Clinicians pull a small needle tray forward by hand on a robot until it catches, and pull it a little further to release the catch. The tray needs a handle on its left side; 20 are made a year.

Datum: x from the machine's middle, y to the rear, z from the top of the tray's slide carriage.

- The tray's plate lies on the carriage, z 0 to 3. On the handle's side it reaches out to x = -88 and forward to y = 62. M2 threads in the carriage lie at x = -84 and -72, y = 72 and 80.
- The tray moves 16.5 mm toward the front.
- A housing wall stands at x = -92 below the slide. A push latch on it projects to x = -98, centred at z = -19, with its rear end at y = 43.7.
- The latch catches the head of a small steel screw, 1.8 mm high, that travels with the handle.
- Allow 20 N of hand force in any direction.

The handle must join three places: the carriage, a grip outside the housing, and the latch below. One ABS print does all three. It is printed solid and on its side, so that bending stress in grip and leg runs along the layers.

A 5 mm plate lies on the tray and shares the carriage's four screws, whose heads are sunk to leave 3 mm under them. Pressing down with 20 N at x = -120 bends it by 720 N mm at the outer screws. The screws stand at the plate's rear end, and only its rear 22 mm lie on the tray, so no more than those are counted. Less the two sunk heads they leave 13.4 mm: 13.4 x 5² / 6 = 56 mm³, or 12.9 MPa. Solid printed ABS bears about 30 MPa along its layers, so the plate holds.

The grip reaches out to x = -127 and is hollow underneath for the fingertips. A leg 3 mm thick hangs down at x = -99, 1 mm outside the latch. Its lug holds the strike screw with its seat at y = 62; 62 - 1.8 - 43.7 = 16.5 mm, so the latch catches at the end of the travel. Two 2.5 mm holes go through the leg near its lower end.

CAD program (OpenSCAD, mm):

```openscad
// Reloader handle.

$fn = 96;
eps = 0.01;

CLEAR = 2.4;  // M2, ISO 273
SINK = 4.3;  // M2, counterbore for ISO 4762
PILOT = 1.7;  // 2.2 screw
MGN7_TOP = 8;
MGN7_ALONG = 8;
MGN7_ACROSS = 12;
PED_X = -92;
PED_LOW = 50;
SLIDER_X = -78;
SLIDER_BLOCK_Y = 76;
SHUTTLE_Z = PED_LOW + MGN7_TOP;
SHUTTLE_T = 3;
HANDLE_T = 5;
LEG_X = -99;
STRIKE_Y = 62;
LATCH_Z = 39;

latch_z = LATCH_Z - SHUTTLE_Z;

function corners(along, across, centre = [0, 0]) =
    [for (i = [-1, 1], j = [-1, 1]) centre + [i * along / 2, j * across / 2]];

SLIDER_BLOCK_HOLES = corners(MGN7_ACROSS, MGN7_ALONG, [SLIDER_X, SLIDER_BLOCK_Y]);

// Centre of the circle through three points.
function arc_centre(a, b, c) =
    let (u = b - a, v = c - a, d = 2 * (u.x * v.y - u.y * v.x))
    a + [v.y * (u * u) - u.y * (v * v), u.x * (v * v) - v.x * (u * u)] / d;

// Points of the arc from a through b to c.
function arc(a, b, c, n = 48) =
    let (
        m = arc_centre(a, b, c),
        r = norm(a - m),
        start = atan2(a.y - m.y, a.x - m.x),
        end = atan2(c.y - m.y, c.x - m.x)
    )
    concat(
        [a],
        [for (i = [1 : n - 1])
            let (t = start + (end - start) * i / n)
            m + r * [cos(t), sin(t)]],
        [c]
    );

module block(xs, ys, zs) {
    translate([xs[0], ys[0], zs[0]])
        cube([xs[1] - xs[0], ys[1] - ys[0], zs[1] - zs[0]]);
}

// A rectangle with round corners.
module rounded(xs, ys, radius) {
    translate([xs[0] + radius, ys[0] + radius])
        offset(r = radius)
            square([xs[1] - xs[0] - 2 * radius, ys[1] - ys[0] - 2 * radius]);
}

// An XZ profile, extruded along y.
module along_y(ys) {
    translate([0, ys[1], 0])
        rotate([90, 0, 0])
            linear_extrude(ys[1] - ys[0])
                children();
}

// A hole down from the origin.
module bore(d, depth) {
    translate([0, 0, -depth])
        cylinder(d = d, h = depth + eps);
}

module counterbored(sunk, depth) {
    bore(SINK, sunk);
    bore(CLEAR, depth);
}

module grip() {
    difference() {
        along_y([32, 72])
            polygon(concat(
                arc([-97, 11], [-113, 10], [-127, 4.5]),
                [[-127, 2], [-126, 1], [-97, 1]]
            ));
        along_y([35, 69])  // finger hollow
            polygon(concat(
                arc([-102, 8], [-113, 7], [-123, 2.5]),
                [[-123, 0], [-102, 0]]
            ));
    }
}

module handle() {
    difference() {
        union() {
            grip();
            translate([0, 0, SHUTTLE_T])
                linear_extrude(HANDLE_T)
                    rounded([LEG_X - 1, -68.5], [32, 84], 2);
            block([LEG_X - 3, LEG_X], [38, 72], [-35, 4]);
            block([LEG_X - 1, PED_X - 0.5], [STRIKE_Y, STRIKE_Y + 8], [latch_z - 5, latch_z + 5]);
        }
        translate([PED_X - 3.5, STRIKE_Y, latch_z])
            rotate([90, 0, 0])
                bore(PILOT, 7);
        for (y = [43, 67])
            translate([LEG_X - 3, y, -30])
                rotate([0, -90, 0])
                    bore(2.5, 3 + eps);
        for (p = SLIDER_BLOCK_HOLES)
            translate([p.x, p.y, SHUTTLE_T + HANDLE_T])
                counterbored(HANDLE_T - 3, HANDLE_T + eps);
    }
}

handle();
```
